Inside a robot's elbow one piece must order the cables; 300 are needed a year. From the midpoint of two M6 screws, 32 mm apart front to rear, which enter through the side wall from outside, with x rearward, y up and z inward, it must hold a 22 mm harness running inward at x 12, y 78, z 14, a 9 mm harness running lengthwise at x 110, y 10, z 37, an 11 mm bundle near x 4, y −23, z 77, and two panel plugs with cut-outs of 31 × 10 and 22.4 × 7.4 mm. Loads are cable tugs; it goes in, and the plugs are reached, through a rear window at x 90, open from y −15 to 117 and z 7 to 153, under a cover 64 mm deep.

Four holding places at different heights suggest one folded sheet rather than four brackets, each with its own holes in the wall. I take DC01, 1.9 mm thick, laser-cut and zinc-plated. All five folds run parallel, so it is bent without a quarter turn of the blank.

The foot lies on the wall. At its front a tab rises 26 mm for the large harness's clip, and below it a finger rises 92 mm, with two 5 mm holes for a cable tie.

At x 66 the sheet steps up to 29.7 mm. That clears the window's edge at z 7 and brings the small clip to its line. The tail runs out to x 122, so a hand outside the window can hold the bracket while its screws are started. A panel at x 96 presents both plugs just outside the window.

Nobody can reach a loose nut in there, so four M6 nuts are clinched into the sheet. Gaps run 6 mm past the folds beside them.

CAD program (CadQuery, mm):

```python
"""Elbow bracket."""

import cadquery as cq

CLINCH_SHANK = (8.7, 0.9)


def grid(xs, ys):
    return tuple((x, y) for x in xs for y in ys)


ELBOW_RISE = 140
THIN_SHEET = 1.9
BOX_RIGHT = -44
BOX_WALL = 7
FITTING_SEAT = (78, -46, 208)
ELBOW_CLIP_POINTS = grid((-16, 16), (0,))
ARM_BUNDLE_D = 22
WRIST_BUNDLE_D = 9
CLIP_BAND = 1
CLIP_LINER = 1.8


def clip_centre(d):
    """The bundle's axis, which runs along y, from the clip's screw."""
    return cq.Vector(-d / 2 - 9, 0, d / 2 + CLIP_LINER + CLIP_BAND)


ELBOW_BRACKET_SEAT = cq.Plane(origin=(90, BOX_RIGHT + BOX_WALL, 130), xDir=(-1, 0, 0), normal=(0, 1, 0))
GLAND_AT = ELBOW_BRACKET_SEAT.toLocalCoords(cq.Vector(*FITTING_SEAT) + cq.Vector(0, 23, 0))
ROLL_HOLD_AT = ELBOW_BRACKET_SEAT.toLocalCoords(cq.Vector(-20, 0, ELBOW_RISE))
BRACKET_CLIPS = []
for point, way, normal, d in ((GLAND_AT, -1, (1, 0, 0), ARM_BUNDLE_D), (ROLL_HOLD_AT, 1, (0, 0, 1), WRIST_BUNDLE_D)):
    bundle = cq.Plane(origin=point, xDir=(0, way, 0), normal=normal)
    BRACKET_CLIPS.append(cq.Plane(origin=bundle.toWorldCoords(clip_centre(d) * -1), xDir=(0, way, 0), normal=normal))
BRACKET_FRONT, BRACKET_FOOT, BRACKET_STEP, BRACKET_PANEL, BRACKET_REAR = -30, 28, 66, 96, 122  # along x
BRACKET_SPINE, BRACKET_FOOT_LOW = (-2, 36), -10  # along y
BRACKET_RELIEF = 6  # from a fold to the end of the gap beside it
BRACKET_FINGER, BRACKET_TAB, PLUG_PANEL = (-32, -14, 92), (46, 90, 26), (40, 106, 62)  # from y, to y, height
FINGER_HOLES, TIE_HOLE = (69, 85), 5  # heights, diameter
PANEL_PLUGS, PANEL_PLUG_Z = {"wrist power": (60, 31, 10), "wrist signal": (91, 22.4, 7.4)}, 50  # Mini-Fit and Micro-Fit 2x7 with panel ears: y, cut-out


def folded_strip(low, high, *points):
    """Thin sheet whose middle follows the points (x, z) in square folds, between two values of y."""
    middle = [cq.Vector(x, z) for x, z in points]
    ways = [(b - a).normalized() for a, b in zip(middle, middle[1:])]
    sides = [cq.Vector(-way.y, way.x) * (THIN_SHEET / 2) for way in ways]
    offsets = [sides[0], *[a + b for a, b in zip(sides, sides[1:])], sides[-1]]
    outline = [p + o for p, o in zip(middle, offsets)] + [p - o for p, o in zip(middle, offsets)][::-1]
    strip = (
        cq.Workplane("XZ", origin=(0, high, 0))
        .polyline([(p.x, p.y) for p in outline])
        .close()
        .extrude(high - low)
    )
    for p, a, b in zip(middle[1:-1], ways, ways[1:]):
        inward = (b - a) * (THIN_SHEET / 2)
        for corner, radius in ((p + inward, THIN_SHEET), (p - inward, 2 * THIN_SHEET)):
            edge = cq.selectors.NearestToPointSelector((corner.x, (low + high) / 2, corner.y))
            strip = strip.edges(edge).fillet(radius)
    return strip


def bracket_folds():
    """The middle of the elbow bracket's sheet: x of tab and finger, z of its foot and of its step."""
    return BRACKET_CLIPS[0].origin.x - THIN_SHEET / 2, THIN_SHEET / 2, BRACKET_CLIPS[1].origin.z - THIN_SHEET / 2


tab, foot, step = bracket_folds()
bracket = folded_strip(*BRACKET_SPINE, (BRACKET_FRONT, foot), (BRACKET_STEP, foot), (BRACKET_STEP, step), (BRACKET_REAR, step))
for low, high, height in (BRACKET_FINGER, BRACKET_TAB):
    bracket = bracket.union(folded_strip(low, high, (BRACKET_FRONT, foot), (tab, foot), (tab, height)))
bracket = bracket.union(folded_strip(*PLUG_PANEL[:2], (BRACKET_REAR, step), (BRACKET_PANEL, step), (BRACKET_PANEL, PLUG_PANEL[2])))
for x0, x1, y0, y1, z in ((BRACKET_FRONT, tab - BRACKET_RELIEF, BRACKET_FINGER[0], BRACKET_TAB[1], foot), (BRACKET_FRONT, BRACKET_FOOT, BRACKET_FOOT_LOW, 0, foot),
                          (BRACKET_PANEL + BRACKET_RELIEF, BRACKET_REAR, 0, PLUG_PANEL[1], step)):  # the flats that join them
    flat = cq.Workplane("XY", origin=(x0, y0, z)).box(x1 - x0, y1 - y0, THIN_SHEET, centered=(False, False, True))
    bracket = bracket.union(flat)

bracket = bracket.cut(cq.Workplane("XY").pushPoints(ELBOW_CLIP_POINTS).circle(CLINCH_SHANK[0] / 2).extrude(THIN_SHEET))
for seat in BRACKET_CLIPS:
    bracket = bracket.cut(cq.Workplane(seat).circle(CLINCH_SHANK[0] / 2).extrude(-THIN_SHEET))
bracket = bracket.cut(
    cq.Workplane("YZ", origin=(tab, 0, 0))
    .pushPoints(grid((sum(BRACKET_FINGER[:2]) / 2,), FINGER_HOLES))
    .circle(TIE_HOLE / 2)
    .extrude(THIN_SHEET, both=True)
)
for y, length, width in PANEL_PLUGS.values():
    bracket = bracket.cut(cq.Workplane("XY", origin=(BRACKET_PANEL, y, PANEL_PLUG_Z)).box(2 * THIN_SHEET, length, width))

result = bracket
```
